- Axle for an idler gear between two other gears in line, inside a robot's wrist.
- Datum: the outer face of the housing wall, 19 thick, with a reamed 12 mm hole through it.
- Three 1 mm shims lie on the wall. The idler's ball bearing, bore 12, follows from 3 to 11.
- The idler itself reaches from 3 to 15; beyond its bearing it is bored 24.
- A screwed cover leaves room up to 21.
- Each mesh pushes with 300 N at peak, both the same way.
- 2,210 rpm, in grease. Neither gear nor axle may wander, and the room leaves no place for a nut.
- Yearly need: 25.

With no room for a nut, the pin has to hold everything by its shape. The shank, ground to 12.01, is pressed into the wall. A 16 mm shoulder at 11 traps the bearing's inner ring against the shims, and passes freely through the idler's 24 bore.

Beyond the gear the pin widens to a head of 32, from 16 to 20.8. It clears the idler by 1 mm and the cover by 0.2. If the press fit ever loosened, the cover would stop the pin after 0.2 mm.

The two meshes add up to 600 N at the middle of the teeth, 9 mm out from the wall: 5.4 N m on a 12 mm section is 32 MPa. It is turned from 42CrMo4 bar. A relief of 11.5, 1 mm wide, lets the grinding wheel run out at the shoulder, so the bearing seats squarely.

The part in build123d (millimetres):

```python
"""Idler pin, along z with its head toward +z. The wall's outer face, the brief's datum, lies at z = 63."""

import math
from collections import namedtuple
from functools import cache
from build123d import *

Gear = namedtuple("Gear", "module teeth width bore hub_d hub_l", defaults=(0, 0))
BEARINGS = {"6801": (12, 21, 5), "6001": (12, 28, 8), "6807": (35, 47, 7), "6908": (40, 62, 12)}  # all sealed on both sides, with C4 clearance for their tight seats
BEARING_FIT = 0.01
IDLER = Gear(1.5, 28, 12, 24)
CARTRIDGE_Y = (30, 63)
CHEEK_Y = (44, CARTRIDGE_Y[1])
SPUR_Y = 66
SIDE_ROOM_Y = 84
IDLER_SHANK, IDLER_HEAD = (12 + BEARING_FIT, SPUR_Y + BEARINGS["6001"][2]), (32, SPUR_Y + IDLER.width + 1, SIDE_ROOM_Y - 0.2)
IDLER_RELIEF = (11.5, (IDLER_SHANK[1] - 1, IDLER_SHANK[1]))
IDLER_PIN = [(0, CHEEK_Y[0]), (11, CHEEK_Y[0]), (IDLER_SHANK[0], CHEEK_Y[0] + 0.5), IDLER_SHANK, (16, IDLER_SHANK[1]), (16, IDLER_HEAD[1]), IDLER_HEAD[:2], (IDLER_HEAD[0], IDLER_HEAD[2] - 0.5), (IDLER_HEAD[0] - 1, IDLER_HEAD[2]), (0, IDLER_HEAD[2])]


def oblong(x, y, r=0):
    return [(x[0], y[0], r), (x[1], y[0], r), (x[1], y[1], r), (x[0], y[1], r)]


def point(axis, u, v, w):
    """(u, v) across an axis and w along it: (y, z) across X, (x, z) across Y, (x, y) across Z."""
    return Vector({"X": (w, u, v), "Y": (u, w, v), "Z": (u, v, w)}[axis[-1]])


def way(side):
    return point(side, 0, 0, -1 if side[0] == "-" else 1)


def outline(corners):
    """A face through (u, v) or (u, v, corner radius)."""
    spots, runs = [Vector(c[0], c[1]) for c in corners], []
    for k, c in enumerate(corners):
        p, a, b = spots[k], (spots[k - 1] - spots[k]).normalized(), (spots[(k + 1) % len(spots)] - spots[k]).normalized()
        half, r = math.radians(a.get_angle(b)) / 2, c[2] if len(c) > 2 else 0
        runs.append([p + a * (r / math.tan(half)), p + (a + b).normalized() * (r / math.sin(half) - r), p + b * (r / math.tan(half))] if r else [p])
    edges = []
    for run, after in zip(runs, runs[1:] + runs[:1]):
        edges += [Edge.make_three_point_arc(*run)] if len(run) > 1 else []
        edges += [Edge.make_line(run[-1], after[0])] if (run[-1] - after[0]).length > 1e-6 else []
    return Face(Wire(edges))


def spun(axis, profile, at=(0, 0)):
    """A solid of revolution from (diameter, place along the axis) or (diameter, place, corner radius)."""
    along, across = way(axis[-1]), point(axis, 1, 0, 0)
    face = Plane(point(axis, *at, 0), x_dir=across, z_dir=across.cross(along)) * outline([(p[0] / 2, *p[1:]) for p in profile])
    return Solid.revolve(face, 360, Axis(point(axis, *at, 0), along))


def turned(axis, profile, at=(0, 0), mode=Mode.ADD):
    add(spun(axis, profile, at), mode=mode)


def grooved(profile, *grooves):
    """Each groove by its root's diameter and its span."""
    with BuildPart() as part:
        turned("Z", profile)
        for d, span in grooves:
            turned("Z", oblong((d, 2 * d), span), mode=Mode.SUBTRACT)
    return part.part


@cache
def make_idler_pin():
    return grooved(IDLER_PIN, IDLER_RELIEF)


result = make_idler_pin()
```
